- We need a threaded seat for each levelling foot of a benchtop autoclave that weighs up to 237 kg when filled.
- The seat belongs under the machine's floor, a 3 mm steel sheet whose underside is 41.2 mm above the bench. The floor has an 11 mm hole over each foot.
- The foot's stem is M10 x 1.5, threaded from 17 to 48 mm above the bench. A lock nut 5 mm thick and 16 mm across flats tightens upwards against the seat.
- The foot must still adjust both ways for an uneven bench.
- On such a bench two feet can carry everything: 237 x 9.81 / 2 = 1,160 N each.
- Dragging the machine adds up to 580 N sideways, acting on the stem 12 mm above the bench.
- Dry room, occasional splashes.
- Four per machine, 2,400 a year.

Three millimetres of floor would hold only two turns of M10, so the thread needs its own body. I turn it from S235 bar, tap it through and weld it under the floor, where it is painted with the sheet.

**Length, 18 mm.** Below the floor there are 41.2 - 17 = 24.2 mm of threaded stem, and the lock nut takes 5. A boss of 18 mm leaves 1.2 mm for screwing the foot in. Outwards it can move 6.8 mm before the stem's end drops below the top of the boss, so all twelve turns still carry.

**Diameter, 20 mm.** The side force acts 29 mm below the floor. On a 20 mm round with a 10 mm bore that gives 580 x 29 / 736 mm³ = 23 MPa, low for S235. The end face also gives the lock nut a seat wider than its 16 mm flats.

The lower outside edge has a 0.5 mm chamfer.

The model, in build123d:

```python
"""Foot boss. z = 0 is its lower end, 23.2 mm above the bench; its top, at z = BOSS_L, meets the floor."""

from build123d import *

BOSS_L = 18


def outline(points, plane=Plane.XY):
    """A polygon; a third number rounds that corner."""
    with BuildSketch(plane) as s:
        Polygon(*[p[:2] for p in points], align=None)
        for u, v, r in (p for p in points if len(p) > 2 and p[2]):
            fillet(s.vertices().sort_by_distance((u, v, 0))[0], r)
    return s.sketch


def turned(points, mode=Mode.ADD):
    revolve(outline(points, Plane.XZ), Axis.Z, mode=mode)


with BuildPart() as p:
    turned([(5, 0), (9.5, 0), (10, 0.5), (10, BOSS_L), (5, BOSS_L)])

result = p.part
```
